We need the root of a folding lifting handle: 3,000 a year, since each machine has two. It joins a steel tube of 22 mm outside diameter to a hinge on the stand's leg, and must also stop the handle when it stands square to the leg.

Datum is the pivot, an M6 screw crossing the tube's axis. The tube starts 11 mm behind it and runs 160 mm forward. The hinge is a fork 27 mm wide inside. Its flat floor, 23 mm wide, lies 18.1 mm behind the pivot when the handle is up. From there the handle must swing 90 degrees down without fouling the floor. The floor reaches 34 mm above the pivot, and an M6 pan head, 12 mm across and 4.6 mm high, stands on it 24 mm above the pivot; the handle must clear that too.

A person lifts with up to 225 N, 110 mm in front of the pivot. Welding to the tube is allowed.

Lifting tries to turn the handle upward, so the stop belongs above the pivot. I fold a channel round the top and sides of the tube and let its web run on backward as a tongue, which meets the hinge's floor 18.1 mm behind the pivot. As the handle swings down, the tongue moves away from the floor. Its outer corner swings 22.2 mm from the pivot and passes the screw head, whose nearest edge is about 23.5 mm from the pivot.

The tongue stands about 12 mm above the pivot, so it takes 225 x 110 / 12 = 2,060 N. At 18 x 1.9 mm that is 60 MPa, and it fits on the floor's 23 mm flat.

The channel is 22 mm inside, to hold the tube for welding, and 25.8 mm outside, which leaves 0.6 mm each side in the fork. Its cheeks are 23 mm deep at the pivot, so they reach past the hole, and taper to 10 mm at the front end.

The material is 1.9 mm S235, which welds readily. It is cut, bent and tumbled, then painted after welding.

CAD program (FreeCAD, mm):

```python
"""Handle bracket. The tongue at the back of its web meets the hinge's floor, and stops the handle square to the leg.

The origin is on the pivot, which lies along x. With the handle up, z runs forward along the tube and y points up.
"""

import FreeCAD as App
import Part
from FreeCAD import Vector

SHEET = 1.9
RADIUS = 2  # inside the bends
PIVOT_H = 20
TUBE_D = 22
PIVOT_HOLE = 6.5

half, reach = TUBE_D / 2 - RADIUS, 48
width = TUBE_D + 2 * SHEET
back = width / 2  # outer face of the web
depth, low = 23, -12  # of the cheeks
front = back - depth

X, Z = Vector(1, 0, 0), Vector(0, 0, 1)


def edges_on(shape, direction, *points):
    """Edges that lie on the lines through the points, along the unit vector direction."""
    return [
        e
        for e in shape.Edges
        if any(all((v.Point - p).cross(direction).Length < 1e-5 for v in e.Vertexes) for p in points)
    ]


# Channel, open toward -y
inside = Part.makeBox(TUBE_D, depth - SHEET, reach - low, Vector(-TUBE_D / 2, front, low))
inside = inside.makeFillet(
    RADIUS,
    edges_on(inside, Z, Vector(-TUBE_D / 2, back - SHEET, 0), Vector(TUBE_D / 2, back - SHEET, 0)),
)
channel = Part.makeBox(width, depth, reach - low, Vector(-width / 2, front, low))
channel = channel.makeFillet(
    RADIUS + SHEET,
    edges_on(channel, Z, Vector(-width / 2, back, 0), Vector(width / 2, back, 0)),
)
channel = channel.cut(inside)

# Side view of the cheeks
outline = [
    Vector(-width, y, z)
    for y, z in [
        (back, low),
        (back, reach),
        (back - 10, reach),
        (front, 5),
        (front, -10),
        (back - RADIUS - SHEET, low),
    ]
]
cheeks = Part.Face(Part.makePolygon(outline + outline[:1])).extrude(Vector(2 * width, 0, 0))
cheeks = cheeks.makeFillet(6, edges_on(cheeks, X, Vector(0, front, 5), Vector(0, front, -10)))
cheeks = cheeks.makeFillet(2, edges_on(cheeks, X, Vector(0, back - 10, reach)))

# Web, with the tongue at its rear end (-z)
web = Part.makeBox(
    2 * half, SHEET, reach + PIVOT_H - SHEET, Vector(-half, back - SHEET, SHEET - PIVOT_H)
)

pivot = Part.makeCylinder(PIVOT_HOLE / 2, 2 * width, Vector(-width, 0, 0), X)

result = channel.common(cheeks).fuse(web).cut(pivot).removeSplitter()
Part.show(result)
```
